Three of these fly outward in an engine clutch and grip a drum of 108 mm bore. Radii are from the crankshaft's axis. Each shoe sits in a hub slot 20.3 mm wide and 20 long, with its floor at 21 mm and 4 mm corner radii; the hub's arms end at 38 mm. It moves out 1 mm to touch.

An 8 mm shoulder screw stands 25 mm up from the slot's floor and has a 13 mm head. Under that head a spring, 13.6 mm across, 24 long when free and 73 N/mm stiff, must hold the shoe in with about 180 N. Two friction strips, 3 mm thick, 20 wide and 38 long, are bonded on. Contact should come near 2,000 rpm, well above the 1,450 idle. Top speed is 3,600. Quantity: 6,000 a year.

At contact the spring is squeezed 3.5 mm and pulls with 255 N. At 2,050 rpm that balances a mass times radius of 255/215² = 5.5 kg mm, so the shoe needs weight far out. A rim 10 mm thick over 110 degrees, on a 20 mm stem, supplies it.

The outline is the same through the full 20 mm, so 6,000 a year can be pressed and sintered in steel along one pull. Only the radial holes are machined. The stem's corners have a 4.5 mm radius, to clear the slot's 4.

For 180 N at rest the spring must be 21.5 mm long, so its seat lies 3.5 mm above the slot's floor. It sits in a 14.5 mm pocket that also lets the screw's head in; an 8.5 mm hole passes the shoulder.

The outer face has a 51 mm radius, struck 1 mm off centre. Once the shoe has slid out, the 3 mm linings match the drum.

The model, in FreeCAD:

```python
"""Clutch shoe."""

import math
import FreeCAD as App
import Part
from FreeCAD import Vector


def sin(angle): return math.sin(math.radians(angle))


def cos(angle): return math.cos(math.radians(angle))


def polar(r, angle): return Vector(r * cos(angle), r * sin(angle), 0)


SPIDER_FLAT = 21
DRUM_BORE = 108
SHOE_W = 20
SHOE_STEM = 20
SHOE_ARC = 110
SHOE_RIM = 13
SHOE_LIFT = 1
SHOE_FLOOR = 3.5
SHOE_POCKET = 14.5
SHOE_HOLE = 8.5
LINING_T = 3
SLOT_R = 4


def upright_edges(shape):
    return [e for e in shape.Edges if abs(e.Vertexes[0].Z - e.Vertexes[-1].Z) > SHOE_W / 2]


def shoe_body():
    """At rest; its linings have the drum's radius once it has slid out."""
    outer = DRUM_BORE / 2 - LINING_T
    inner = DRUM_BORE / 2 - SHOE_RIM
    a = polar(inner, -SHOE_ARC / 2)
    b = polar(outer, -SHOE_ARC / 2)
    c = polar(outer, SHOE_ARC / 2)
    d = polar(inner, SHOE_ARC / 2)
    profile = Part.Wire([
        Part.LineSegment(a, b).toShape(),
        Part.Arc(b, Vector(outer, 0, 0), c).toShape(),
        Part.LineSegment(c, d).toShape(),
        Part.Arc(d, Vector(inner, 0, 0), a).toShape(),
    ])
    rim = Part.Face(profile).extrude(Vector(0, 0, SHOE_W))
    rim.translate(Vector(-SHOE_LIFT, 0, -SHOE_W / 2))
    stem = Part.makeBox(
        DRUM_BORE / 2 - SPIDER_FLAT - SHOE_RIM, SHOE_STEM, SHOE_W,
        Vector(SPIDER_FLAT, -SHOE_STEM / 2, -SHOE_W / 2)
    )
    body = rim.fuse(stem).removeSplitter()
    body = body.makeFillet(
        1.5, [e for e in upright_edges(body) if e.Vertexes[0].X > SPIDER_FLAT + 0.01]
    )
    return body.makeFillet(
        SLOT_R + 0.5, [e for e in upright_edges(body) if e.Vertexes[0].X < SPIDER_FLAT + 0.01]
    )


pocket = Part.makeCylinder(
    SHOE_POCKET / 2, DRUM_BORE, Vector(SPIDER_FLAT + SHOE_FLOOR, 0, 0), Vector(1, 0, 0)
)
hole = Part.makeCylinder(SHOE_HOLE / 2, DRUM_BORE, Vector(0, 0, 0), Vector(1, 0, 0))

result = shoe_body().cut(pocket).cut(hole)
Part.show(result)
```
